Two of these bars, 131 mm apart, carry the electrical box across the rear of a tracked mower, each reaching between two upright frame faces that stand 540 mm apart. The box, its batteries and equipment weigh up to 30 kg and rest on the bars' upper faces; a jolt of three times gravity, shared by the pair, puts 440 N on each, taken at mid-span. The front bar lies between two sills, 30 mm high and level with its top; its ends rest on the two motor rails and the rear plate, whose tops are level with its underside. The rear bar lies between two posts, 30 mm square, that rise past it from the level of its underside. The machine works in rain and wet grass, and 1,000 bars are needed a year.

The bar is a beam with a flat seat on top and a square end at each side. A 30 × 30 × 2 square tube in S235 gives both with two saw cuts at 540 mm, and its height matches the sills.

At mid-span the moment is 440 × 0.54 / 4 = 59 N m. The tube's section modulus is 1,865 mm³, so the stress is 32 MPa. A flat bar 30 mm wide and 8 mm thick would weigh slightly more and see 59,000 / 320 = 184 MPa.

There are no holes: the box floor is welded to the top face, and the ends are welded all round, which also closes the tube against water. Once the front bar is in place, the motor rails and the rear plate cover the lower edges of its ends and no torch reaches them. So this bar is welded to its two sills first, the beads underneath are ground flush, which leaves the weld in the groove at the sills' rounded corners, and the three are then set down on the rails.

The model, in FreeCAD:

```python
"""Cross bar."""

import FreeCAD as App
import Part
from FreeCAD import Vector

HALF = 300  # middle to the outside of the rails
TUBE_WALL, TUBE_R = 2, 3
TUBE = 30
INNER = HALF - TUBE


def rounded_bar(w, h, r):
    """A bar along x between the rails, with its long edges rounded."""
    bar = Part.makeBox(2 * INNER, w, h, Vector(-INNER, -w / 2, -h / 2))
    return bar.makeFillet(r, [e for e in bar.Edges if abs(e.CenterOfMass.x) < 0.001])


outside = rounded_bar(TUBE, TUBE, TUBE_R)
inside = rounded_bar(TUBE - 2 * TUBE_WALL, TUBE - 2 * TUBE_WALL, TUBE_R - TUBE_WALL)
tube = outside.cut(inside)

result = tube
Part.show(result)
```
